Two steel cross pins hold the displacers of a cryogenic refrigerator together. Something must fill the hole at both ends of each pin, so that the pin cannot wander out and score the cylinder.

- Holes: 4.00 mm, right through cloth phenolic. Each pin is 24 mm long and centred, so its ends lie 12 mm from the displacer's axis.
- The hole's mouth is 24.4 mm from the axis at one pin and 24.85 mm at the other. The cylinder's thin steel wall is at 25 mm.
- At the second pin the hole crosses from a neck into a loose ring, at 17 mm from the axis. The part must also lock this ring.
- One pin sits near 77 K, the other at room temperature.
- 72 strokes a minute in dry helium, with no glue, as the pins are driven out at service.
- One design for all places: 1,600 a year.

A short plain pin of PEEK does both jobs. Should one ever creep outward, it rubs on the steel wall as a dry plastic and not as a hard pin end.

It is 11.5 mm long and starts at the steel pin's end, so it reaches 23.5 mm from the axis. That leaves it 0.9 mm below the surface at one pin and 1.35 mm at the other, so one length serves all four places. At the loose ring, 5 mm of it sits in the neck and about 6.5 mm in the ring, which locks the two together.

The grip comes from size alone: 4.06 mm in a 4.00 mm hole. PEEK shrinks by about 1% down to 77 K, or 0.04 mm here. Even if the hole did not shrink at all, 0.02 mm of interference would remain.

Both ends are chamfered 0.4 mm, so either can go in first. It is turned from rod, and without glue a punch drives plugs and pin out together.

The part in OpenSCAD (millimetres):

```openscad
// Pin plug. One at each end of a cross pin keeps the steel off the cylinder's wall; at one of the pins they also lock the loose ring to its neck.
// z = 0 is the end that meets the steel pin, 12 mm from the displacer's axis.

$fn = 96;

LINK_PIN = 4;

pin_plug_d = LINK_PIN + 0.06;
pin_plug_length = 11.5;
end_chamfer = 0.4;

module pin_plug(d, length, chamfer) {
    r = d / 2;
    rotate_extrude()
        polygon([
            [0, 0],
            [r - chamfer, 0],
            [r, chamfer],
            [r, length - chamfer],
            [r - chamfer, length],
            [0, length]
        ]);
}

pin_plug(pin_plug_d, pin_plug_length, end_chamfer);
```
